Two small servos tilt a drone's swashplate, each through one push-pull rod. Design the rod; 4,000 a year.
- It joins two steel balls of 3.0 diameter, 23.5 apart centre to centre. Both stand on 1.6 necks on the same side, with a shoulder 1.7 behind each ball's centre.
- It must go on and come off without tools or loose parts, and work without noticeable play.
- The servo's horn is 3.4 long and swings 30° each way. Its torque is 40 mN·m rated and 70 mN·m stalled, so at the ends of the swing the rod sees 14 N in use and 24 N at worst, pushing and pulling.
- The balls swing and tilt in their seats with every correction.
- Dry inside the fuselage, with constant vibration.

Snapping over a ball asks for a springy, slippery plastic, so the rod is moulded in acetal in one piece, with the eyes 23.5 apart.

Each socket is 3.04 across for the 3.0 ball. Its throat is 2.84, so it stretches about 6% as it snaps on, which acetal takes. The eye is 4.6 outside and 1.4 thick. That leaves 1.0 to the shoulder behind it, room for the rod to tilt. A thicker eye would lose that room.

The shank is 4 x 1.4 and blends into the eyes with 2 mm radii. In tension the eyes are weakest: 24 N / (1.56 × 1.4 mm²) is about 11 MPa beside a socket. Pushing is the harder case, and sets the shank's width: 2 wide, it would buckle as a pinned strut at about 23 N, 1 N short of the 24 N from a servo stalled at the end of its swing. At 4 wide it buckles at about π² × 2,800 × 0.915 / 23.5² = 46 N, 3.3 times the working load and 1.9 times the worst push. A stall test must confirm it. The flat shape fills from one end of a two-part mould, and the sockets stretch off their cores.

CAD program (build123d, mm):

```python
"""Servo rod."""

import math
from build123d import *

SERVO_X = 5.5
SERVO_Z = 89
HORN = 3.4
SWASH_Z = 123
BALL_D = 3
EYE_OD = 4.6
EYE_T = 1.4
EYE_THROAT = 2.84
ARM_X = 8
ARM_DROP = 10.5
ROD_L = math.hypot(SWASH_Z - ARM_DROP - SERVO_Z, SERVO_X + HORN - ARM_X)


def ball_socket():
    """The hollow of an eye, along y: its throat stretches a twentieth as it snaps over a ball."""
    with BuildPart() as socket:
        Sphere(BALL_D / 2 + 0.02, rotation=(90, 0, 0))
        Cylinder(EYE_THROAT / 2, BALL_D, rotation=(90, 0, 0))
    return socket.part


# An eye at each end snaps on a ball
with BuildPart() as part:
    with BuildSketch(Plane.XZ) as outline:
        with Locations((0, ROD_L / 2)):
            Rectangle(4, ROD_L)  # at 2 wide, a stalled servo's push would buckle it
        with Locations((0, 0), (0, ROD_L)):
            Circle(EYE_OD / 2)
        fillet(outline.vertices().filter_by(lambda v: abs(abs(v.X) - 2) < 0.01), 2)
    extrude(amount=EYE_T / 2, both=True)
    with Locations((0, 0, 0), (0, 0, ROD_L)):
        add(ball_socket(), mode=Mode.SUBTRACT)

result = part.part
```
